Half of a spring contact in a power header: 25 A from receptacle to board, at up to 125 °C. In mm: x from the contact's middle plane, y back from the mouth, z up.

The plate enters from the rear at x −1.27, guided at −1.57 and −0.97. A wall at y 11.6 to 13.9 stops it, with a 4.4 wide passage at z 3.9 to 10.9 and a gripping seat at 11.8 to 12.9; roof at 13.1.

The opposite plate's inner face, x +1.02, reaches the roof back to y 20.4, where nothing spaces the pair. Its beams bear on the middle plane at y 12.7, z 4.95, 7.4 and 9.85.

Board holes, 1.3 wide, lie at y 14.93, 17.47, 20.01 and 22.55; board top z 2.2, 1.6 thick.

The live receptacle wall, x −1.5, can reach y 8.6, where the receptacle's nose stops, and pushes back with 5 N. Yearly need: 1,400,000.

Carrying 25 A with little loss calls for copper, and a spring at 125 °C for an alloy of it that hardly relaxes: here age-hardened copper-chromium-zirconium, C18150, in 0.5 mm sheet, stamped and formed in a progressive die and then gold plated. Three beams 1.7, 2 and 1.7 mm wide give 2.7 mm², or 9.3 A/mm².

The alloy yields at about 400 MPa and holds its force better the lower its stress, so the beams are rooted at y 16.2, behind the wall, 13.4 mm or more from their crests. Each steps in to bear on its opposite at y 12.7, then rises to a crest at x −1.75, which the receptacle presses in by 0.25 mm. The middle crest leads by 0.8 mm and takes the arc. Plain copper wouldn't keep this spring at 125 °C: stressed beyond 100 MPa, it relaxes and loses much of its contact force within months. C18150 keeps most of it; it conducts about 80% as well, so the plate's own loss is about a quarter higher than in plain copper. The opposite plate's designer is asked for the same sheet, since its beams back these.

Shoulders stop the plate on the wall. A tang fills the seat, and its two barbs bite 0.1 and 0.15 mm against the 5 N push; its back runs up to the roof so the plate can't tip. A tab bent across at the top ends 0.05 mm from the opposite plate and spaces the pair. Four 0.9 mm tails pass through the board with 1.4 mm to spare.

The model, in FreeCAD:

```python
"""Left contact plate."""

import math
import FreeCAD as App
import Part
from FreeCAD import Vector

HEIGHT = 14.5
WALL = 1.4
SEAT = 2.2
CHAMBER_Y = 13.9
WINDOW_TOP = 12.9
LEDGE_TOP = 11.8
PLATE_PLAY, LEAD = 0.05, 0.3  # on each side of a plate; its lead-in
SHEET, BEND_R = 0.5, 1  # thickness and inside bend radius, in age-hardened C18150
GRID = 2.54  # 0.1 inch board grid: between the two plates, and from tail to tail
AXIS_Z = 7.4  # height of the middle beam
BODY_BOTTOM, BODY_TOP, BODY_REAR, CORNER = 2.6, 11.4, 23, 0.25
TAILS, TAIL_WIDTH, TAIL_LENGTH = 4, 0.9, 3  # for 1.3 plated holes in a 1.6 board
TANG_Y = 11.8  # front of the barbed tang above the beams
BARBS = [(12.6, 0.1), (13.4, 0.15)]  # y of its back, bite: the second cuts deeper than the first one's track
BARB_LAND, BARB_RELIEF, BARB_R, GULLET_R = 0.3, 0.2, 0.05, 0.1
OUTER_BEAM, MIDDLE_BEAM, BEAM_GAP, TIP_R = 1.7, 2, 0.6, 0.4  # the longer middle beam is wider, to press as hard
BEAM_ROOT, ROOT_FLAT, ROOT_R = 16.2, 0.25, 0.2  # behind the middle wall: long beams keep the alloy's strain low
NECK_Y, NECK_ANGLE = 14.4, 40  # each beam steps in until its waist bears on its fellow's
CREST_Y, HOT_PLUG_LEAD, TIP_RUN, TIP_ANGLE = 2.6, 0.8, 1.4, 25  # the middle beam leads and takes the arc
RECEPTACLE_GAP, DEFLECTION = 3, 0.25  # between the receptacle's walls, and of each crest
TAB_Y, TAB_WIDTH = 18.7, 1.7  # the left plate's tab meets the right plate and keeps their rear ends apart
TAB_RELIEF = 0.5
LEFT, RIGHT = -1, 1
TAIL_TIP = SEAT - TAIL_LENGTH
PLATE_TOP = HEIGHT - WALL  # the tang's back bears on the roof, so that mating can't tip the plate
TANG_REAR = {LEFT: TAB_Y - TAB_RELIEF, RIGHT: TAB_Y + TAB_WIDTH}
BEAM_PITCH = (OUTER_BEAM + MIDDLE_BEAM) / 2 + BEAM_GAP
BEAMS_HALF = BEAM_PITCH + OUTER_BEAM / 2
BEAMS = [(AXIS_Z - BEAM_PITCH, OUTER_BEAM, CREST_Y), (AXIS_Z, MIDDLE_BEAM, CREST_Y - HOT_PLUG_LEAD),
         (AXIS_Z + BEAM_PITCH, OUTER_BEAM, CREST_Y)]  # height, width, crest


def tan(degrees):
    return math.tan(math.radians(degrees))


def rounded(corners):
    """The face of a polygon with the corners (x, y, radius)."""
    points = [Vector(x, y, 0) for x, y, _ in corners]
    radii = [radius for _, _, radius in corners]
    bends = []  # start, middle and end of each corner's arc
    for before, point, after, radius in zip(points[-1:] + points[:-1], points, points[1:] + points[:1], radii):
        if radius:
            back = (before - point).normalize()
            ahead = (after - point).normalize()
            half_angle = back.getAngle(ahead) / 2
            length = radius / math.tan(half_angle)
            middle = point + (back + ahead).normalize() * (radius / math.sin(half_angle) - radius)
            bends.append((point + back * length, middle, point + ahead * length))
        else:
            bends.append((point, point, point))
    edges = []
    for (start, middle, end), following, radius in zip(bends, bends[1:] + bends[:1], radii):
        if radius:
            edges.append(Part.Arc(start, middle, end).toShape())
        edges.append(Part.LineSegment(end, following[0]).toShape())
    return Part.Face(Part.Wire(edges))


def barbed_edge(side):
    """Corners (y, z, radius) of the body's upper edge: slot over the beams, stop shoulder, and the tang's sole, barbs and back."""
    beams, neck = AXIS_Z + BEAMS_HALF, WINDOW_TOP - BARB_RELIEF
    corners = [(BEAM_ROOT, beams + BEAM_GAP, ROOT_R),
               (CHAMBER_Y, beams + BEAM_GAP, GULLET_R), (CHAMBER_Y, LEDGE_TOP, BARB_R),
               (TANG_Y + LEAD, LEDGE_TOP, CORNER), (TANG_Y, LEDGE_TOP + LEAD, CORNER), (TANG_Y, neck, CORNER)]
    for y, bite in BARBS:
        corners += [(y - BARB_LAND, WINDOW_TOP + bite, CORNER), (y, WINDOW_TOP + bite, BARB_R), (y, neck, GULLET_R)]
    rear = TANG_REAR[side]
    return corners + [(CHAMBER_Y + 2 * LEAD, PLATE_TOP, CORNER), (rear, PLATE_TOP, CORNER), (rear, BODY_TOP, ROOT_R)]


def tailed_edge():
    """Corners (y, z, radius) of the body's lower edge: slot under the beams, stop shoulder, and tails up to the rear edge."""
    beams = AXIS_Z - BEAMS_HALF
    corners = [(BEAM_ROOT, beams - BEAM_GAP, ROOT_R),
               (CHAMBER_Y, beams - BEAM_GAP, CORNER), (CHAMBER_Y, BODY_BOTTOM, CORNER)]
    for k in reversed(range(TAILS)):
        front, rear = BODY_REAR - k * GRID - TAIL_WIDTH, BODY_REAR - k * GRID
        corners += [(front, BODY_BOTTOM, CORNER), (front, TAIL_TIP, TIP_R), (rear, TAIL_TIP, TIP_R), (rear, BODY_BOTTOM, CORNER)]
    return corners[:-1]


def overshoot(before, after):
    """How far the corner of a bend between two slopes lies beyond the summit of its arc."""
    both = tan(before / 2) * tan(after / 2)
    return (2 * BEND_R + SHEET) * both / (1 - both)


def beam_line(crest):
    """A beam's middle line as (distance from the middle plane, y): root, neck, waist, crest, tip."""
    rise = 0
    for _ in range(3):  # the slope from waist to crest and these two corners depend on each other
        waist = SHEET / 2 - overshoot(NECK_ANGLE, rise)
        waist_y = NECK_Y - (GRID / 2 - waist) / tan(NECK_ANGLE)
        top = RECEPTACLE_GAP / 2 + DEFLECTION - SHEET / 2 + overshoot(rise, TIP_ANGLE)
        rise = math.degrees(math.atan2(top - waist, waist_y - crest))
    tip = top - TIP_RUN * tan(TIP_ANGLE)
    return [(GRID / 2, BEAM_ROOT), (GRID / 2, NECK_Y), (waist, waist_y), (top, crest), (tip, crest - TIP_RUN)]


def tab_line():
    """The tab's middle line as (distance from the middle plane, z)."""
    z = PLATE_TOP - SHEET / 2
    return [(GRID / 2, BODY_TOP), (GRID / 2, z), (PLATE_PLAY - (GRID - SHEET) / 2, z)]


def strip_edge(points):
    """Corners (x, y, radius) of the sheet's outline along a middle line."""
    half = SHEET / 2
    normals = [Vector(0, 0, 1).cross(q - p).normalize() for p, q in zip(points, points[1:])]
    left = [(points[0] + normals[0] * half, 0)]
    right = [(points[0] - normals[0] * half, 0)]
    for point, before, after in zip(points[1:-1], normals, normals[1:]):
        mitre = (before + after) * (half / (1 + before.dot(after)))
        turn = math.copysign(half, before.cross(after).z)  # positive to the left
        left.append((point + mitre, BEND_R + half - turn))
        right.append((point - mitre, BEND_R + half + turn))
    left.append((points[-1] + normals[-1] * half, 0))
    right.append((points[-1] - normals[-1] * half, 0))
    return [(p.x, p.y, radius) for p, radius in right + left[::-1]]


def bent_strip(placement, line, side, width, corner):
    """A strip of the sheet that follows a middle line and stands on the placement's XY plane, with rounded corners at its free end."""
    points = [Vector(side * a, b, 0) for a, b in line]
    end = points[-1] + Vector(0, 0, width / 2)
    strip = rounded(strip_edge(points)).extrude(Vector(0, 0, width))
    end_face = min(strip.Faces, key=lambda face: face.CenterOfMass.distanceToPoint(end))
    strip = strip.makeFillet(corner, sorted(end_face.Edges, key=lambda edge: edge.Length)[:2])
    strip.Placement = placement
    return strip


side = LEFT

corners = tailed_edge() + [(BODY_REAR, BODY_TOP, CORNER)] + barbed_edge(side)[::-1]
# The beams' roots
for z, width, _ in reversed(BEAMS):
    top, bottom = z + width / 2, z - width / 2
    corners += [(BEAM_ROOT, top, ROOT_R), (BEAM_ROOT - ROOT_FLAT, top, 0),
                (BEAM_ROOT - ROOT_FLAT, bottom, 0), (BEAM_ROOT, bottom, ROOT_R)]

plate = rounded(corners).extrude(Vector(0, 0, SHEET))
plate.Placement = App.Placement(Vector(side * GRID / 2 - SHEET / 2, 0, 0),
                                App.Rotation(Vector(1, 1, 1), 120))  # x to y, y to z
for z, width, crest in BEAMS:
    beam_place = App.Placement(Vector(0, 0, z - width / 2), App.Rotation())
    plate = plate.fuse(bent_strip(beam_place, beam_line(crest), side, width, TIP_R))
if side == LEFT:
    tab_place = App.Placement(Vector(0, TAB_Y + TAB_WIDTH, 0), App.Rotation(Vector(1, 0, 0), 90))
    plate = plate.fuse(bent_strip(tab_place, tab_line(), side, TAB_WIDTH, CORNER))

result = plate.removeSplitter()
Part.show(result)
```
